- Job: an arm that swings about a rope sheave's pin, led by the rope, and carries a curved cover over the groove.
- Datum: sheave centre and mid-plane; x along the leaving rope, y up. The 6 mm rope leaves at y = 60.
- Sheave: 136 mm diameter, 22 mm wide.
- Pivot: a 26 mm journal, in a slot from 21.4 to 25 mm beside the mid-plane.
- Rope eye: a bought grommet for a 20 mm hole, centred on the rope about 75 mm out along x.
- Cover: a strip with an inner radius of 69.5 mm, from 75° to 205° counted from x toward y. One edge lies 24.7 mm from the mid-plane, on the journal's side.
- Load: only the pull of a slack or swinging rope.
- Outdoors, wet. 40 a year.

The arm has to sit beside the sheave and yet hold an eye in its mid-plane. One 3 mm stainless 304 sheet does both: laser-cut flat, with a single fold at the front.

The sheet turns on the journal in a 26.25 mm hole, with at least 6.9 mm of metal round it. Its 3 mm thickness leaves 0.6 mm of play in the 3.6 mm slot. Behind the pivot it widens into a fan whose edge is an arc of 69.5 mm radius from 75° to 205°, so the cover strip can be welded straight onto it.

The front flange is 32 mm wide. It crosses the mid-plane by 16 mm and has the 20 mm hole for the grommet on the rope's line. It stands beyond the sheave's rim, so it can cross without touching it. Stainless needs no coating that the rope could rub off.

The model, in CadQuery:

```python
"""Rope guard. An arm on the sheave's pin; the rope runs through a polyurethane eye in its flange and takes it along. Its fan carries the shroud.

The origin is on the sheave's axis, in the arm's outer face, 24.7 mm from the sheave's mid-plane; z runs toward the mid-plane."""

import math
import cadquery as cq

SHEAVE_R = 60
SHEAVE_OD = 136
HUB_D = 50
GUARD_T = 3
GUARD_REACH = 76
GUARD_JOURNAL = 26
GUARD_EYE = (20, 14)
KEEPER_R = SHEAVE_OD / 2 + 1.5  # too close to a sheave's rim for a slack rope to get out
SHROUD_ARC = (75, 205)


def turn_of(point, angle):
    c, s = math.cos(math.radians(angle)), math.sin(math.radians(angle))
    return point[0] * c - point[1] * s, point[0] * s + point[1] * c


def tangent(corner, r, side):
    """Point where a line from the corner touches a circle of radius r about the origin."""
    angle = math.atan2(corner[1], corner[0]) + side * math.acos(r / math.hypot(*corner))
    return r * math.cos(angle), r * math.sin(angle)


GUARD_Y = HUB_D / 2 - 0.3

start, middle, end = (turn_of((KEEPER_R, 0), angle) for angle in (SHROUD_ARC[0], sum(SHROUD_ARC) / 2, SHROUD_ARC[1]))

# flange, bent up from the arm with an inside radius of GUARD_T
flange = (
    cq.Workplane("XZ", origin=(0, SHEAVE_R, 0))
    .moveTo(GUARD_REACH - 15, 0)
    .lineTo(GUARD_REACH - 2 * GUARD_T, 0)
    .tangentArcPoint((GUARD_REACH, 2 * GUARD_T), relative=False)
    .lineTo(GUARD_REACH, GUARD_Y + 16)
    .lineTo(GUARD_REACH - GUARD_T, GUARD_Y + 16)
    .lineTo(GUARD_REACH - GUARD_T, 2 * GUARD_T)
    .tangentArcPoint((GUARD_REACH - 2 * GUARD_T, GUARD_T), relative=False)
    .lineTo(GUARD_REACH - 15, GUARD_T)
    .close()
    .extrude(16, both=True)
)

# arm and fan, with a round nose about the pin
corner = (GUARD_REACH - 15, SHEAVE_R - 16)
first, last = tangent(corner, 20, -1), tangent(end, 20, 1)
arm = (
    cq.Workplane("XY")
    .moveTo(*first)
    .lineTo(*corner)
    .lineTo(GUARD_REACH - 15, SHEAVE_R + 16)
    .lineTo(*start)
    .threePointArc(middle, end)
    .lineTo(*last)
    .tangentArcPoint(first, relative=False)
    .close()
    .moveTo(0, 0)
    .circle((GUARD_JOURNAL + 0.25) / 2)
    .extrude(GUARD_T)
)

eye = (
    cq.Workplane("YZ", origin=(GUARD_REACH - GUARD_T, SHEAVE_R, GUARD_Y))
    .circle(GUARD_EYE[0] / 2)
    .extrude(GUARD_T)
)

result = arm.union(flange).cut(eye)
```
